The work rests on this plate while screws are driven; 100 a year. Datum: middle x = 0, front edge y = 0.

Work: ABS housing, 8 kg at most, flat base 972 x 124, front wall at y 20. Its end caps hang 41 mm below the base. A 6 mm pin shank at x 0, y 82 locates it. Fingers must get under its front. A bit presses 51 N at x ±440.

Below: aluminium table 732 x 235, M4 at x ±120 and ±330, y 45 and 125; 6 mm dowels at x ±160, y 110. Screwed bushes 14 mm wide stand 5.5 mm above it at x 217.5 and 356.5, y 79 and 169. The M3 screws of the belt clamps lie under the table; a key must reach them from above, through its 6.5 mm holes at x −264.15, −253.45, 309.85 and 320.55, y 116.5 and 131.5. Beside the table, two hose clips hang from the plate's underside, by M4 screws at x ±391, y 228.

On top, all M4:
- stops at x −425, 59, 425 (±17), y 10
- clamps at x ±274 (±15), y 167 and 207
- pushers at x ±451 (±15), y 213; 200 N each

ABS scratches on bare metal, so the plate is phenolic laminate: hard, stable and gentle to the housing. It is milled from 15 mm sheet and tapped in a jig.

The length is 968 mm, which leaves 2 mm to each hanging end cap. The bit's 51 N at ±440 acts 110 mm outside the outer table screws. There it bends the plate by 51 x 110³ / (3 x 7,000 x 66,100) = 0.05 mm, taking 7 GPa for the laminate. The depth of 235 mm matches the table.

Two notches, 135 and 117 mm wide, are cut 28 mm into the front edge. They reach 8 mm under the housing, for fingertips, and leave the middle stop its footing between them.

Pockets 18 mm wide and 7 mm deep clear the bushes. The pin's hole is a press fit. One table dowel has a round hole and the other a slot along x. The screw heads sink 5 mm, below the housing's base.

The model, in CadQuery:

```python
"""Nest plate. Two notches let the fingers under the work."""

import cadquery as cq

PITCH = {3: 0.5, 4: 0.7, 5: 0.8, 8: 1.25}
TAP_DRILL = {3: 2.5, 4: 3.3, 5: 4.2, 8: 6.8}
CLEARANCE = {3: 3.4, 4: 4.5, 5: 5.5, 8: 9}  # ISO 273, medium
COUNTERBORE = {3: 6.5, 4: 8, 5: 10}
DOWEL_PRESS = 5.98
DOWEL_SLIP = 6.02
LEAD_IN = 0.5


def grid(first, second):
    return [(a, b) for a in first for b in second]


def about(half, middle=0):
    return middle - half, middle + half


def shifted(spots, places):
    return [(a + u, b + v) for a, b in places for u, v in spots]


NEST_CLIP = (378, 228)
CLIP_REACH = 13
BELT_T = 1.7
PULLEY_D = 30.7
GRIP_W = 9
GRIP_HOLES = grid((-1,), about(7.5))
GRIPS_X = (PULLEY_D / 2 - GRIP_W / 2, PULLEY_D / 2 + BELT_T + GRIP_W / 2)  # one in the belt's teeth, one on its back
GRIP_SCREWS = [(x + u, v) for x in GRIPS_X for u, v in GRIP_HOLES]
Y_MODULE_X = 287
Y_FRONT = 56
Y_BELT_X = 13
SLIDER_W = 150
SLIDER_Y = 118
RISER_W = 11
Y_GRIP_SCREWS = shifted(GRIP_SCREWS, [(Y_BELT_X, 0)])
RISER_SCREWS = grid(about((SLIDER_W - RISER_W) / 2), about(45))
TABLE_FRONT = 50
TABLE_D = 235
NEST_W, NEST_T, NOTCH_D, NOTCHES = 968, 15, 28, ((-205, -70), (88, 205))
TABLE_SLIDERS = grid(about(Y_MODULE_X), (Y_FRONT + SLIDER_Y - TABLE_FRONT,))
TABLE_SLOTS = shifted(RISER_SCREWS, TABLE_SLIDERS[1:])
BUSH_POCKET = (18, 7)
TABLE_KEY_WAYS = shifted(Y_GRIP_SCREWS, TABLE_SLIDERS)  # to the belt clamps' screws
NEST_SCREWS, NEST_DOWELS = grid((-330, -120, 120, 330), (45, 125)), grid(about(160), (110,))
STOP_BLOCK, STOP_BLOCKS_X, STOP_BLOCK_HOLES = (55, 20, 15), (-425, 59, 425), grid(about(17), (0,))
CLAMP_X = 274
CLAMP_Y = 187
CLAMP_HOLES = grid(about(15), about(20))
PUSHER_X = 451
PUSHER_Y = 186
PUSHER_HOLES = grid(about(15), (27,))
BAR_W = 124
BAR_Y = STOP_BLOCK[1] + BAR_W / 2


def from_below(spots):
    """Spots as seen on the underside, where y points the other way."""
    return [(x, -y) for x, y in spots]


def both_sides(half):
    """The corners of an outline, from those of its right half."""
    return half + [(-corner[0], *corner[1:]) for corner in reversed(half)]


notches = [corner for a, b in NOTCHES for corner in ((a, 0, 3), (a, NOTCH_D, 8), (b, NOTCH_D, 8), (b, 0, 1))]
corners = notches + both_sides([(NEST_W / 2, 0, 2), (NEST_W / 2, TABLE_D, 2)])

nest = cq.Workplane("XY").polyline([(x, y) for x, y, _ in corners]).close().extrude(NEST_T)
for x, y, radius in corners:
    nest = nest.edges(cq.selectors.NearestToPointSelector((x, y, NEST_T / 2))).fillet(radius)

plain_holes = (
    shifted(STOP_BLOCK_HOLES, grid(STOP_BLOCKS_X, (STOP_BLOCK[1] / 2,)))
    + shifted(CLAMP_HOLES, grid(about(CLAMP_X), (CLAMP_Y,)))
    + shifted(PUSHER_HOLES, grid(about(PUSHER_X), (PUSHER_Y,)))
)
nest = (
    nest.faces(">Z").workplane(origin=(0, 0, 0))
    .pushPoints(NEST_SCREWS).cboreHole(CLEARANCE[4], COUNTERBORE[4], 5)
    .pushPoints(TABLE_KEY_WAYS).hole(COUNTERBORE[3])
    .pushPoints([(0, BAR_Y)]).cskHole(DOWEL_PRESS, DOWEL_PRESS + 2 * LEAD_IN, 90)
    .pushPoints(plain_holes).hole(4)
)

# A reamed hole for the first dowel; for the second, a slot that points at the first.
# Blind threads, drilled three pitches deeper.
clip_holes = from_below(grid(about(NEST_CLIP[0] + CLIP_REACH), NEST_CLIP[1:]))
nest = (
    nest.faces("<Z").workplane(origin=(0, 0, 0))
    .pushPoints(from_below(NEST_DOWELS[:1])).cskHole(DOWEL_SLIP, DOWEL_SLIP + 2 * LEAD_IN, 90)
    .pushPoints(from_below(NEST_DOWELS[1:])).slot2D(2 + DOWEL_SLIP, DOWEL_SLIP).cutThruAll()
    .pushPoints(from_below(TABLE_SLOTS)).hole(*BUSH_POCKET)
    .pushPoints(clip_holes).hole(TAP_DRILL[4], 9 + 3 * PITCH[4])
    .pushPoints(clip_holes).hole(4, 9)
)

result = nest
```
